- Job: directs oil to an attachment cylinder in a forklift valve, moved by a hand lever; 3,000 a year.
- Datum: the housing's front face, z toward the lever. Honed bore 16 mm, 140 mm long.
- Galleries 8 mm wide, centred at z = 18 (tank), 32 (port A), 46 (feed), 63 and 77 (open centre), 94 (feed), 108 (port B), 122 (tank).
- Neutral: centre open, A and B shut. Moved 6 mm to −z: A to feed, B to tank, centre shut. Moved 6 mm to +z: the reverse. Speed must build up gradually.
- Front end: rests on a spring seat at z = −6.3, held by an M6 screw with 11 mm of thread.
- Seals for a 16 mm rod lie between z = 2 and 5, and between 135 and 146.
- An 11 mm switch roller at z = 170 rests 6 mm off the axis. Either movement must lift it by up to 2 mm, starting before a port opens.
- Link: 6 mm pin at z = 193, fork for a 9 mm tongue.
- Load: 1,000 N along the axis; oil at 200 bar.

The spool must slide for years with almost no gap, so I turn it from 16MnCr5, case harden it and grind it to 15.98 mm, 0.02 under the bore.

Five necks of 10 mm join the galleries. The outer lands overlap the ports by 3.5 mm. Milled notches, 5 mm wide with their floor 6.5 mm off the axis, reach to within 1.5 mm, so a port starts as a small slit. The centre works the same way: its lands shut at 2.5 mm and its notches at 5 mm. Seven shallow grooves spread the pressure round the lands, so the spool is not pushed against one side.

For the roller there is a 12 mm waist with a 3.5 mm ramp at each end. At 1.5 mm of travel the roller has already risen 0.8 mm.

The end is milled to a 9 mm tongue with a 6.2 mm hole. The necks are the weakest section: 1,000 N on 78.5 mm² is 13 MPa.

The model, in CadQuery:

```python
"""Attachment spool."""

from math import radians, tan
import cadquery as cq

LENGTH = 140
MID = LENGTH / 2
A, B = MID - 38, MID + 38
BORE, SPOOL_D, NECK_D, CAM_D, STROKE = 16, 15.98, 10, 12, 6
NECKS = [(13, 24.5), (39.5, 51), (64.5, 75.5), (89, 100.5), (115.5, 127)]
NOTCHES = [A - 8, A + 8, *NECKS[2], B - 8, B + 8]  # the centres of their round ends
BALANCE_AT, BALANCE_W, BALANCE_D = (29.5, 34, 54, 80, 85, 105.5, 110), 0.7, 15
NOTCH_D, NOTCH_FLOOR = 5, 6.5
ROLLER_Y, RAMP = 170, 3.5
TONGUE_T = 9
TONGUE_L = 18
EYE_BACK = 9
PIN_D = 6
WAIST, TIP = (ROLLER_Y - 5, ROLLER_Y + 5), 202
PACK = 23
SEAT_FLOOR = 2
SEAT_L = (PACK - STROKE) / 2
SUNK = 0.2  # the foot of the spring seat stands this far under the housing's front face
TAIL = SUNK + SEAT_FLOOR - SEAT_L
POINT = tan(radians(20))
THREAD_D, THREAD_L, TAP_DRILL_D, TAP_DRILL_L = 6, 13, 5, 16


def spool_outline():
    (start, end), r, waist = WAIST, SPOOL_D / 2, CAM_D / 2
    return [(r - 0.6, TAIL), (r, TAIL + 1.5), (r, start), (waist, start + RAMP), (waist, end - RAMP), (r, end),
            (r, TIP - 2), (r - 2, TIP)]


def spool_grooves():
    return [*[(*neck, NECK_D) for neck in NECKS], *[(z, z + BALANCE_W, BALANCE_D) for z in BALANCE_AT]]


def spool_notches():
    """Each runs from the middle of the nearest neck to the centre of its round end."""
    middles = [sum(neck) / 2 for neck in NECKS]
    return [(min(middles, key=lambda middle: abs(middle - z)), z) for z in NOTCHES]


def spool():
    # turned lands and cam, then the eye's flats and the metering notches on both sides
    piece = (
        cq.Workplane("XZ")
        .polyline([(0, TAIL), *spool_outline(), (0, TIP)])
        .close()
        .revolve(360, (0, 0), (0, 1))
    )
    for start, end, root in spool_grooves():
        ring = cq.Workplane("XY", origin=(0, 0, start)).circle(BORE).circle(root / 2).extrude(end - start)
        piece = piece.cut(ring)

    for side in (-1, 1):
        flat = (
            cq.Workplane("YZ", origin=(side * TONGUE_T / 2, 0, TIP))
            .rect(BORE, 2 * TONGUE_L)
            .extrude(side * BORE)
        )
        piece = piece.cut(flat)
        for start, end in spool_notches():
            notch = (
                cq.Workplane("YZ", origin=(side * NOTCH_FLOOR, 0, (start + end) / 2))
                .slot2D(abs(end - start) + NOTCH_D, NOTCH_D, 90)
                .extrude(side * BORE)
            )
            piece = piece.cut(notch)

    thread = (
        cq.Workplane("XZ", origin=(0, 0, TAIL))
        .polyline([
            (0, 0), (THREAD_D / 2, 0), (THREAD_D / 2, THREAD_L), (TAP_DRILL_D / 2, THREAD_L),
            (TAP_DRILL_D / 2, TAP_DRILL_L), (0, TAP_DRILL_L + TAP_DRILL_D / 2 * POINT),
        ])
        .close()
        .revolve(360, (0, 0), (0, 1))
    )
    eye = (
        cq.Workplane("YZ", origin=(0, 0, TIP - EYE_BACK))
        .circle((PIN_D + 0.2) / 2)
        .extrude(TONGUE_T, both=True)
    )
    return piece.cut(thread).cut(eye)


result = spool()
```
